- Purpose: close the gap at a turning robot wrist joint, hide its coupling screws, and keep a nylon sealing ring pressed against the turning housing.
- Datum: the shoulder of the groove on the link. The link's neck is 83 mm in diameter; the turning housing's face stands 8 mm from the shoulder.
- Nylon ring: split, 84.8 mm bore, 88 mm outside, from 4 mm to just short of the housing's face, on which it runs on a film of grease. It has no other support.
- Ten countersunk screw heads lie round the neck, 4.5 mm from the shoulder.
- Motion: the housing turns up to 180°/s, a full turn each way; the band stays with the link.
- To be fitted last, over an 88 mm housing.
- Dust and splashes; 1,800 a year.

One rubber ring can do all three jobs if its section has a step. I compression-mould it in nitrile, endless, so that there is no joint to leak.

The bore is 82.4 mm on the 83 mm neck, so it sits without slack. That grip is under 2 N in all, too little to hold the band while the housing turns; the squeeze behind the ring does that. Going over the 88 mm housing stretches it about 7%. The thick part is 4.6 mm wide in a 4 mm space, so its 0.6 mm of squeeze pushes the nylon ring against the moving face, with about 120 N. The greased nylon drags with some 12 N (friction 0.1), and dry rubber on the shoulder holds about 60 N (friction 0.5), so the band stays with the link. Grease goes only on the ring's front face. From there a lip 0.9 mm thick runs on under the ring and carries it; it is moulded at 84.2 mm. The lip ends 0.3 mm short of the housing, so rubber never rubs on it. The outside is moulded at 87 mm, with a rounded edge.

Both diameters allow for the stretch onto the neck, which adds nearly 0.6 mm. A lip moulded at the ring's own 84.8 mm comes to 85.4 mm and spreads the split ring to 88.6 mm, 0.3 mm proud of the housing all round. On the neck, mine measure 84.8 mm and 87.6 mm, which leaves the squeezed rubber 0.2 mm to bulge before it is level with the ring.

CAD program (build123d, mm):

```python
"""Joint band 17. z = 0 is the turning housing's face; the groove's shoulder, the brief's datum, lies at z = -8."""

import math
from types import SimpleNamespace as Sizes
from build123d import *

EDGE = 0.3  # lead-in on thin walls
SMALL_PIN = Sizes(d=3, length=8, proud=3)
COUPLING_17 = Sizes(r=44, neck=41.5, spigot=38, groove=8, front=7, m=3, screw=10, screw_z=-3.5, count=10, pin=SMALL_PIN)
GLIDE_WALL = 1.6
BAND_GRIP = 0.3  # a band, 50 Shore A, is moulded this much under its seat's radius
BAND_PUSH = 0.6  # and this much wider than the room behind the glide ring
GEAR_17 = Sizes(size=17, flange=84, thick=7, circle=74, m=3, screw=12, body=64, depth=28.5, out=20, length=55.5, bore=19, shaft=24,
                face=54, out_circle=40, out_screw=8, hub=32, hub_circle=25.5, hub_m=3, ratio=100, rated=31, average=51, peak=70, momentary=143, grams=1000)
MOTOR_17 = Sizes(d=70, stack=10, overhang=5, gap_d=51, bore=40, rim=2, slots=18, poles=20, torque=0.75, rpm=3500, grams=(89, 103, 72))
OUTPUT_FACE = -2
DISC_THICK = 1.5
SHIM = 0.5
WAVE_HIGH = 1.5  # brake's wave washer, as fitted
PLATE_THICK = 6
PLATE_STEP = 0.5
POST_ANGLES = (0, 120, 240)
HUB_WALL = 1.5
MOTOR_HUB = Sizes(pitch=1, thread=4.5, bearing=9, deep=12.5)  # fine thread, tube bearing's front face and pilot, from the shaft's end inward
GAP_SHIM = 1  # under each hub; it is chosen with a depth gauge, so that the magnet ring lies within 0.05 of its gap
MAGNET_THICK = 1
READ_GAP = 1.5  # board to magnet ring; the reader chip takes 1 of it
BOARD_THICK = 1.6
BRACKET_WALL = 1.5
TUBE_PAST_BOARD = 10.5
SMALL_ENCODER = Sizes(reader="iC-MU150", pole=1.5, pairs=32, apart=3.6, ring=(10, 17))
SMALL_BOARD = Sizes(r=39.5, hole=10, posts=35.5, notch_angle=24, notch=6.5, brake=31, saddle=16, encoder=SMALL_ENCODER,
                    tube=9, bore=6.5, seat=8.5, slim=50, thread=16, bearing=("6803", 26, 5), spanner=19.5, snap=Sizes(thick=1, wide=1.75, groove=26.7, slot=1.1))


def joint_sizes(guarded=False, tie_boss=None, pocket_round=0, **given):
    """A joint's named sizes, with the heights of its stack worked out from them."""
    j = Sizes(guarded=guarded, tie_boss=tie_boss, pocket_round=pocket_round, **given)
    j.r = j.coupling.r
    j.seam = j.tee + j.end
    j.seat = OUTPUT_FACE + j.gear.out
    j.gear_end = j.seat + j.gear.depth
    j.input_end = OUTPUT_FACE + j.gear.length
    j.stack = j.gear_end + 2 + j.motor.overhang
    j.stack_end = j.stack + j.motor.stack
    j.disc = j.stack_end + j.motor.overhang + 2
    j.disc_r = j.pin + 0.5
    j.clip_z = j.disc + DISC_THICK + 2 * SHIM + WAVE_HIGH
    j.plate = j.disc + DISC_THICK + 2
    j.plate_back = j.plate + PLATE_THICK
    j.plate_r = j.chamber - PLATE_STEP
    j.board_z = j.plate_back + j.standoff
    j.board_top = j.board_z + BOARD_THICK
    j.hub_seat = j.board_z - READ_GAP - MAGNET_THICK - HUB_WALL
    j.shaft_end = j.hub_seat - GAP_SHIM
    j.shaft_bore = j.bearing[0] / 2 - HUB_WALL
    j.hub_thread = 2 * j.shaft_bore + MOTOR_HUB.pitch
    j.hub_z = j.shaft_end - MOTOR_HUB.deep
    j.steady_z = j.shaft_end - MOTOR_HUB.bearing
    j.bearing_end = j.shaft_end - 2
    j.bearing_z = j.bearing_end - j.bearing[2]
    j.tube_step = j.board_top + READ_GAP - GAP_SHIM
    j.tube_end = j.board_z + TUBE_PAST_BOARD
    j.post_foot = j.board_top + BRACKET_WALL if j.posts == j.board.posts else j.plate_back
    j.post_lengths = [j.post_high if a == 0 else j.post_low for a in POST_ANGLES]
    j.mouth = j.shoulder + j.coupling.groove  # where the next housing's face stands, along the branch
    return j


WRIST = joint_sizes(tee=54, end=52, branch=43.5, shoulder=55, blend=10, gear=GEAR_17, motor=MOTOR_17, coupling=COUPLING_17, board=SMALL_BOARD,
                    crown=30.5, cap_high=10, speed=180, chamber=41, bearing=(35, 44, 5), preload=(0.4, 4), brake_seat=40, clip=(1.75, 37.5, 1.85, 6, 4.4),
                    washer=(49, 0.5, 120, 4), pin=31, tooth=4, shaft_wall=1.5, skirt=4, guarded=True, tie_boss=(38, -22, 57),
                    standoff=10, posts=35.5, post_high=20, post_low=10, plate_m=2.5, plate_circle=38, pocket_from=18)


def contour(corners):
    """Lines (a, b) and arcs (a, b, middle, radius) through corners (r, z); a third number rounds the corner, or chamfers it if negative."""
    cuts = []
    for before, here, after in zip(corners[-1:] + corners[:-1], corners, corners[1:] + corners[:1]):
        p, size = Vector(here[:2]), here[2] if len(here) > 2 else 0
        u, v = (Vector(before[:2]) - p).normalized(), (Vector(after[:2]) - p).normalized()
        half = math.radians(u.get_angle(v)) / 2
        back = size / math.tan(half) if size > 0 else -size
        middle = p + (u + v).normalized() * (size / math.sin(half) - size) if size > 0 else None
        cuts.append((p + u * back, p + v * back, middle, size))
    edges = []
    for (a, b, middle, size), following in zip(cuts, cuts[1:] + cuts[:1]):
        if size:
            edges.append((a, b, middle, size) if size > 0 else (a, b))
        if (following[0] - b).length > 1e-6:
            edges.append((b, following[0]))
    return edges


def half_section(corners, plane=Plane.XZ):
    """The sketch of a turned piece."""
    with BuildSketch(plane) as section:
        with BuildLine():
            for a, b, *arc in contour(corners):
                ThreePointArc(a, arc[0], b) if arc else Line(a, b)
        make_face()
    return section.sketch


def turned(corners):
    with BuildPart() as piece:
        revolve(half_section(corners), Axis.Z)
    return piece.part


def glide_seat(c):
    """Radius of the glide ring's bore, and height of its back."""
    return c.r - GLIDE_WALL, -c.groove / 2


def joint_band_section(j):
    """It covers the coupling's screws, and its lip carries the glide ring."""
    c = j.coupling
    (seat, back), bore = glide_seat(c), c.neck - BAND_GRIP
    lip, outer = seat - BAND_GRIP, c.r - 0.2 - BAND_GRIP  # the stretch onto the neck brings both out to size
    return [(bore, -c.groove), (outer, -c.groove, 0.6), (outer, back + BAND_PUSH), (lip, back + BAND_PUSH), (lip, -EDGE), (bore, -EDGE)]


j = WRIST

result = turned(joint_band_section(j))
```
